A router's beam rests on two hollow columns. This is the broad wall of such a column, standing across the machine; 150 a year. Measure from the line under the beam's support, outward positive, and up from the foot plates. At the top, 1,005 mm up, the wall carries a cap plate reaching from -350 to 350 mm. At the bottom it stands on two foot plates, from -180 to 40 and from 250 to 470 mm. A table passes on the inner side with its edge at -380 mm, up to 780 mm high, and wants at least 100 mm of air. The wall bears 8.5 kN downward and 1.75 kN sideways in its own plane, the latter acting 1,524 mm up. Narrow plates close the column at both sides, and ribs stand inside it.

The feet lie further out than the cap, so the wall has to lean. It is a four-sided plate: -145 to 470 mm at the bottom, -295 to 295 mm at the top. Both edges are straight, so flat plates can close the column without any bending.

At the table's top the inner edge has come in to -145 - 150 x 780 / 1,005 = -261 mm, which leaves 119 mm to the table.

Sideways load bends the foot with 1.75 kN x 1,524 mm = 2.7 kN m. With 10 mm plate 615 mm wide the modulus is 630,000 mm³, so the stress is about 4 MPa. The weight comes down 162.5 mm inward of the foot's middle and bends it with a further 8.5 kN x 162.5 mm = 1.4 kN m, or 2.2 MPa; with 1.4 MPa of plain pressure, the inner edge bears about 8 MPa at the foot. The thickness is there for stiffness and for sound welds, not for strength.

S235 is cheap and welds well. The laser cuts the outline, and there are no holes. The cut edges are broken by 0.3 mm for handling and paint.

The part in FreeCAD (millimetres):

```python
"""Column face, lying flat: x runs outward, y up from the foot plates."""

import FreeCAD as App
import Part
from FreeCAD import Vector

PLATE = 20
HEAVY = 25
EDGE_BREAK = 0.3  # cut edges are broken at the bench
FLOOR_GAP = 50
BEAM_UNDER = 1100
COLUMN_T = 10
COLUMN_HEAD, COLUMN_SOLE = (-295, 295), (-145, 470)  # inner and outer edge, from the line under the beam's support
COLUMN_TOP = BEAM_UNDER - HEAVY - PLATE
COLUMN_H = COLUMN_TOP - FLOOR_GAP


def prism(points, t):
    outline = Part.makePolygon([Vector(x, y, 0) for x, y in points + points[:1]])
    return Part.Face(outline).extrude(Vector(0, 0, t))


def break_outline(plate, t):
    """Breaks a flat plate's outline on both faces."""
    edges = [e for e in plate.Edges if abs(e.CenterOfMass.z - t / 2) > t / 4]
    return plate.makeChamfer(EDGE_BREAK, edges)


points = [(COLUMN_SOLE[0], 0), (COLUMN_SOLE[1], 0), (COLUMN_HEAD[1], COLUMN_H), (COLUMN_HEAD[0], COLUMN_H)]
t = COLUMN_T

result = break_outline(prism(points, t), t)
Part.show(result)
```
